Four rotors carry a 160 g quadcopter, each with two blades that swing freely so that they can be folded. This is the blade for the two anticlockwise rotors; 800,000 a year.

- Hinge: a 3.1 mm post, 5.5 mm from the rotor's axis. Heights from the top of the motor: hub plate 1.2 mm, underside of the retaining screw's 4.4 mm head 4.3 mm.
- The blade must swing loosely between plate and head, and straighten by spinning.
- Speed: up to 9,600 rpm. Thrust: up to 0.33 N per blade.
- Hover power matters most, so use the disc well: about 120 mm across. The nearest rotor axis is 144 mm away.
- It strikes grass and furniture.

For a 120 mm disc, the blade reaches 55 mm from its hinge, 60.5 mm from the rotor's axis. That leaves 23 mm to the next disc.

The chord grows to 16 mm near mid-span and narrows toward the tip. Pitch falls from 18.5° near the root to 10° at the tip, because the tip moves faster for the same inflow. Thickness falls from 1.9 to 0.8 mm, with blunt 0.6 mm edges.

Such edges need a plastic that flows well and bends when it hits something. That is PA6, injection moulded.

The eye is 5.8 mm across with a 3.3 mm bore, and stands from 1.25 to 4.1 mm. It keeps 0.05 mm below and 0.2 mm above, so the screw cannot clamp it. At full speed a blade of about 0.7 g, centred 29 mm out, pulls 0.0007 x 1005² x 0.029 = 21 N. The eye's two sides have 2.5 x 2.85 = 7.1 mm², which gives 3 MPa, far below what nylon bears.

CAD program (FreeCAD, mm):

```python
"""Blade A. The blade of an anticlockwise propeller, about its hinge; z = 0 is the top of the bell."""

import math
import FreeCAD as App
import Part
from FreeCAD import Vector

HUB_PLATE = 1.2
HUB_POST = 4.3
BLADE_EYE_D = 5.8
BLADE = [(1.9, 1.9, -1.9, 2.9, 8, 1.9), (5, 4, -4.8, 3.2, 16, 1.5), (10, 5.9, -7.7, 3.2, 18.5, 1.2), (16, 6.6, -9.5, 3, 18, 1.05), (23, 6.4, -10, 2.7, 16.5, 0.95), (30, 5.7, -9.6, 2.4, 15, 0.9),
         (37, 4.7, -8.7, 2.1, 13.5, 0.85), (44, 3.6, -7.6, 1.8, 12, 0.8), (50, 2.5, -6.6, 1.6, 11, 0.8), (53, 1.6, -6, 1.5, 10.5, 0.8), (55, -1, -5.3, 1.3, 10, 0.8)]
BLADE_LAND, CAMBER = 0.6, 0.045  # blunt edges, in nylon because polycarbonate does not fill so thin


def lean(height, angle=1.0):
    """How far a drafted wall moves over a height."""
    return abs(height) * math.tan(math.radians(angle))


def pin(d, z0, z1):
    return Part.makeCylinder(d / 2, z1 - z0, Vector(0, 0, z0))


def camber(station, y):
    """Height of a blade's mean line; beyond its edges the line runs straight on."""
    _, lead, trail, height, pitch, _ = station
    chord, u = lead - trail, (2 * y - lead - trail) / (lead - trail)
    return height + (y - (lead + trail) / 2) * lean(1, pitch) + CAMBER * chord * (1 - u * u if abs(u) < 1 else 2 - 2 * abs(u))


def bezier(a, m, b):
    """A quadratic curve from a to b that passes through m halfway."""
    curve = Part.BezierCurve()
    curve.setPoles([a, m * 2 - (a + b) * 0.5, b])
    return curve.toShape()


sections = []
for station in BLADE:
    span, lead, trail, _, _, thick = station
    places = ((lead, BLADE_LAND), ((lead + trail) / 2, thick), (trail, BLADE_LAND))
    upper, lower = [[Vector(span, y, camber(station, y) + side * t / 2) for y, t in places] for side in (1, -1)]
    sections.append(Part.Wire([
        bezier(*upper),
        Part.LineSegment(upper[2], lower[2]).toShape(),
        bezier(*reversed(lower)),
        Part.LineSegment(lower[0], upper[0]).toShape(),
    ]))

blade = Part.makeLoft(sections, True, False, False, 8)
blade = blade.fuse(pin(BLADE_EYE_D, HUB_PLATE + 0.05, HUB_POST - 0.2)).removeSplitter()
blade = blade.cut(pin(3.3, 0, HUB_POST + 1))

result = blade
Part.show(result)
```
